Design the upper half of a corkscrew's folding lever. Datum: lever hinge, y up the lever, x toward the bottle, mm.

- Hinge: a 2.9 mm rivet clamps it on bushes 11.4 mm long overall. Wood passes 6.3 mm from the axis.
- Knee at (0, -50): a rivet with a 2.9 mm shank on one side and a 2.3 mm tenon on the other. The lower link's ears, 11.1 mm over their outsides, swing on it inside this part and butt on its back near x = -5.
- It stands on a bottle's rim (18.5 mm bore, 27 to 30 mm lip) about 44 mm from the hinge. The emerging cork, some 21 mm across, must pass.
- Folded, it covers a 9 mm worm.
- The handle stops it at (-8, -7) open and at (-7.5, -10) folded.

Worst thrust is 530 N. It gets wet. Yearly need: 50,000.

A channel answers most of this: two flanges stand on the rim and straddle the hinge, and the web covers the worm and takes the stops. It is pressed from 1.5 mm 420 stainless, 14.4 mm wide. The 11.4 mm inside fits the bushes and leaves 0.15 mm beside each of the lower link's ears.

Each flange has a shoulder 44 mm below the hinge with about 5 mm of flat to find the rim. The shoulders ease outward by 16° to give the cork room. The web is hollow-curved, and the ears stay within 5.8 mm of the hinge where they pass the wood.

Holes are drilled after pressing, so they line up. A 6 mm dish in each ear, cut by the drill's point, sinks the hinge rivet's head. The 0.6 mm of straight hole left bears 265 / (2.9 × 0.6) = 150 MPa, little for steel hardened to 48 HRC.

The part in CadQuery (millimetres):

```python
"""Upper link."""

import cadquery as cq
from math import radians, sin, tan

SHEET = 1.5  # thickness
RIVET_HOLE = 3
LINK_WIDTH, LINK_BEND = 14.4, 1.5 * SHEET
LINK_CORNER = LINK_BEND + SHEET
KNEE = (0, -50)
UPPER_WEB = (-6.2, -37, 130)
UPPER_SIDE = [(-12, -7.3, 0), (-3, -6.9, 1.3), (-5.8, -2.4, 4), (-4.6, 5.2, 4.8), (4.2, 4.6, 5), (9.9, -9, 40), (12.7, -26, 70),
              (10.6, -44.2, 1.2), (3.6, -43.7, 0.8), (3.1, -53.5, 3), (-1.6, -53.5, 3), (-3.8, -51.4, 1), (-6, -53.6, 1.5), (-12, -53.6, 0)]
FLARE_AT, FLARE_LEAN, FLARE, FLARE_RADIUS = (5.7, -44), -15, 16, 12  # both shoulders ease outward to let the cork by
KNEE_TENON = 2.3
DISH, DISH_ANGLE = 6, 118  # the dish round the lever rivet is cut by a drill's point


def outline(corners, plane="XY", y=0):
    """The closed wire inside a list of corners, each (x, y, radius)."""
    sketch = cq.Workplane(plane, origin=(0, y, 0))
    points = [cq.Vector(c[0], c[1]) for c in corners]
    for i, corner in enumerate(points):
        radius = corners[i][2]
        back = (points[i - 1] - corner).normalized()
        ahead = (points[(i + 1) % len(points)] - corner).normalized()
        half_angle = back.getAngle(ahead) / 2
        start = corner + back * (radius / tan(half_angle))
        sketch = sketch.lineTo(start.x, start.y) if i else sketch.moveTo(start.x, start.y)
        if radius:
            middle = corner + (back + ahead).normalized() * (radius / sin(half_angle) - radius)
            end = corner + ahead * (radius / tan(half_angle))
            sketch = sketch.threePointArc((middle.x, middle.y), (end.x, end.y))
    return sketch.close()


def channel(web, skin=0):
    """What a link's channel encloses, skin below its outside."""
    x, y, radius = web
    half = LINK_WIDTH / 2 - skin
    back, corner = x + skin, LINK_CORNER - skin
    section = outline([(back, -half, corner), (x + 30, -half, 0), (x + 30, half, 0), (back, half, corner)], "XZ", y)
    return (
        section.revolve(52, (x - radius, 0, 0), (x - radius, 1, 0))
        .rotate((x - radius, y, 0), (x - radius, y, 1), -26)
    )


def upper_form(skin):
    half, knuckle = LINK_WIDTH / 2 - skin, skin * tan(radians(FLARE / 2))
    side = [(-4, half, 0), (knuckle, half, FLARE_RADIUS + skin), (knuckle + 25, half + 25 * tan(radians(FLARE)), 0)]
    flare = (
        outline(side + [(x, -z, r) for x, z, r in reversed(side)], "XZ", -20)
        .extrude(-80)
        .rotate((0, 0, 0), (0, 0, 1), FLARE_LEAN)
        .translate((*FLARE_AT, 0))
    )
    return channel(UPPER_WEB, skin).union(flare)


outside, inside = upper_form(0), upper_form(SHEET)
link = outline(UPPER_SIDE).extrude(LINK_WIDTH, both=True).intersect(outside).cut(inside)

knee = cq.Workplane("XY", origin=(*KNEE, LINK_WIDTH / 2))
link = link.copyWorkplane(knee).hole(RIVET_HOLE, SHEET)
link = link.copyWorkplane(knee).hole(KNEE_TENON)

for plane, z in (("XY", LINK_WIDTH / 2), ("YX", -LINK_WIDTH / 2)):
    link = (
        link.copyWorkplane(cq.Workplane(plane, origin=(0, 0, z)))
        .cskHole(RIVET_HOLE, DISH, DISH_ANGLE, SHEET)
    )

result = link
```
